We need a distance piece for the middle of a folding rotor hub. It keeps two flat clamp plates, each 3 mm thick, 14 mm apart. Origin: the rotor's axis, on the lower plate; x runs toward the blade bolts.

Two M5 screws pass through at x 0, y ±18, and each clamps with about 4 kN. The blades turn on bolts at x ±37. Their eyes are 45 mm across, and each blade's neck, 44 mm wide, must be able to swing 90° either way from straight out. In y the plates reach 28.5 mm each way at the middle.

The hub spins at up to about 2,300 rpm in rain and dust, so weight should be low and even about the axis. The yearly need is 80,000.

The eyes leave only 29 mm between them, since 37 − 22.5 = 14.5 mm on each side. I make the spacer 28 mm wide, which clears the eyes by 0.5 mm and a folded blade's neck by 1 mm. It is 52 mm long with rounded ends, inside the plates' edge.

Die-cast A380 gives the hollow shape directly at 80,000 a year. A pocket of 22 × 24 mm goes right through the middle, and each screw has a slot of 6.2 × 6.8 mm instead of a drilled hole. All of it draws in one direction with 1 to 1.5° of draft, and stays symmetrical about the axis.

Only the slots hold the spacer in x. Slots 16 mm long would save about 5 g, but let it slide about 5 mm each way on the screws, and only 0.5 mm is free, so it could be clamped against a blade's eye and off balance. Each slot is therefore just 6.2 mm in x, with 3 mm corners. Its draft leaves 5.5 mm at the lower plate, so the 5 mm screws hold the spacer to 0.25 mm and the eyes stay clear by as much.

About 690 mm² of metal remains. Two screws at 4 kN press it with 8,000 / 690 = 12 MPa on average, but most of the load enters round the screws. Through the 3 mm plate a screw's 9.5 mm head presses on a circle about 13 mm across, in which the slot leaves some 97 mm². That makes 4,000 / 97 = 41 MPa, about a quarter of A380's yield strength of 160 MPa, so the lightened spacer is strong enough. Paint keeps the weather off.

The part in build123d (millimetres):

```python
"""Hub spacer."""

import math
from build123d import *

BOTH = (1, -1)
HUB_SCREW_Y = 18
HUB_GAP = 14
CUT = Mode.SUBTRACT


def tan(angle):
    return math.tan(math.radians(angle))


def rect(x0, x1, y0, y1):
    (x0, x1), (y0, y1) = sorted((x0, x1)), sorted((y0, y1))
    return [(x0, y0), (x1, y0), (x1, y1), (x0, y1)]


def outline(points, radius=0, inset=0):
    """A polygon with rounded corners (a third number is that corner's own radius), drawn inset inside its points."""
    corners = [Vector(p[0], p[1]) for p in points]
    sense = math.copysign(1, sum(a.cross(b).Z for a, b in zip(corners, corners[1:] + corners[:1])))
    arcs = []
    for k, corner in enumerate(corners):
        before, after = (corner - corners[k - 1]).normalized(), (corners[(k + 1) % len(corners)] - corner).normalized()
        turn = sense * math.atan2(before.cross(after).Z, before.dot(after))
        inward = Vector(0, 0, sense).cross(before + after).normalized()
        corner += inward * inset / math.cos(turn / 2)
        r = points[k][2] if len(points[k]) > 2 else radius
        r = max(r - inset * math.copysign(1, turn), 0.3) if r else 0
        run, rise = r * abs(math.tan(turn / 2)), math.copysign(r / math.cos(turn / 2) - r, turn)
        arcs.append((corner - before * run, corner + inward * rise, corner + after * run))
    edges = []
    for arc, following in zip(arcs, arcs[1:] + arcs[:1]):
        if (arc[0] - arc[2]).length > 1e-6:
            edges.append(Edge.make_three_point_arc(*arc))
        edges.append(Edge.make_line(arc[2], following[0]))
    return Face(Wire(edges))


def stack(sections, plane=Plane.XY, mode=Mode.ADD):
    """A ruled loft through (height, sketch) pairs."""
    loft([plane.offset(z) * sketch for z, sketch in sections], ruled=True, mode=mode)


def prism(points, radius, z0, z1, draft=0, plane=Plane.XY, mode=Mode.ADD, inset=0):
    """An outline extruded from z0 to z1, narrowing by the draft angle."""
    if draft:
        stack([(z0, outline(points, radius, inset)), (z1, outline(points, radius, inset + abs(z1 - z0) * tan(draft)))], plane, mode)
    else:
        extrude(plane.offset(z0) * outline(points, radius, inset), z1 - z0, dir=plane.z_dir, mode=mode)


shape = rect(-14, 14, -26, 26)
with BuildPart() as spacer:
    prism(shape, 13, 0, HUB_GAP, 1)
    prism(rect(-11, 11, -12, 12), 4, HUB_GAP, 0, 1, mode=CUT)
    for s in BOTH:
        prism(rect(-3.1, 3.1, s * (HUB_SCREW_Y - 3.4), s * (HUB_SCREW_Y + 3.4)), 3, HUB_GAP, 0, 1.5, mode=CUT)  # short in x, so that the screws keep the spacer off the blades' eyes

result = spacer.part
```
